- Closes and stiffens the open end of a sheet-steel wheel fender, where front and rear fender meet.
- Datum: the outer face of the frame's side plate, and the road; x outward.
- Fender: 3 mm steel. Its mounting flange covers x = 0 to 3 and reaches down to 315 or 358 high, depending on the fender.
- Crown: its underside is 396.6 high at x = 0 and falls 1 in 2 outward.
- Skirt: inner face at x = 99, lower edge 112 high.
- The bends along the crown have inner radii of 3 to 4. On the front fenders a weld joins crown and skirt.
- Load: a knock of 300 N on the skirt's lower edge.
- Mud and spray. The same rib should fit all four fenders of a tractor; 160 a year.

One flat plate across the fender's section closes the end and ties the skirt to the flange. It is 96 mm wide, from x = 3 to x = 99, and its sloping top follows the crown's underside. Its foot is level with the skirt's edge, so nothing hangs lower.

The worst lever is on the fender with the short flange: 300 N x 246 mm = 74 N m. At the flange's lower edge the sloping top leaves a section of 3 x 74 mm, which takes that with 27 MPa. So 3 mm DC01 is enough, the same thickness as the fender, which suits the weld.

Both upper corners are cut off, over 12 mm of the plate's width at the flange and 8 mm at the skirt. The plate then clears the bends and seats on the flat faces.

Laser cutting gives the outline. There are no holes or bends, so the plate can be turned over for the other side. It is welded in and powder-coated with the fender.

CAD program (FreeCAD, mm):

```python
"""Fender rib, drawn flat: x runs outward from the tractor's centre line, 372 inside the side plate's outer face; y is the height above the road."""

import math
import FreeCAD as App
import Part
from FreeCAD import Vector

FENDER_T = 3
HALF = 372
DECK = 400
FENDER = 474
HEM = 112
FENDER_FALL = 0.5


def fender_z(x):
    return DECK - FENDER_FALL * (x - HALF)


def under_fender(x):
    return fender_z(x) - FENDER_T * math.hypot(1, FENDER_FALL)


def make_fender_rib():
    x0, x1 = HALF + FENDER_T, FENDER - FENDER_T
    points = [
        Vector(x0, HEM, 0),
        Vector(x1, HEM, 0),
        Vector(x1, under_fender(x1) - 8, 0),
        Vector(x1 - 8, under_fender(x1 - 8), 0),
        Vector(x0 + 12, under_fender(x0 + 12), 0),
        Vector(x0, DECK - 16, 0),
    ]
    profile = Part.Face(Part.makePolygon(points + points[:1]))
    return profile.extrude(Vector(0, 0, FENDER_T))


result = make_fender_rib()
Part.show(result)
```
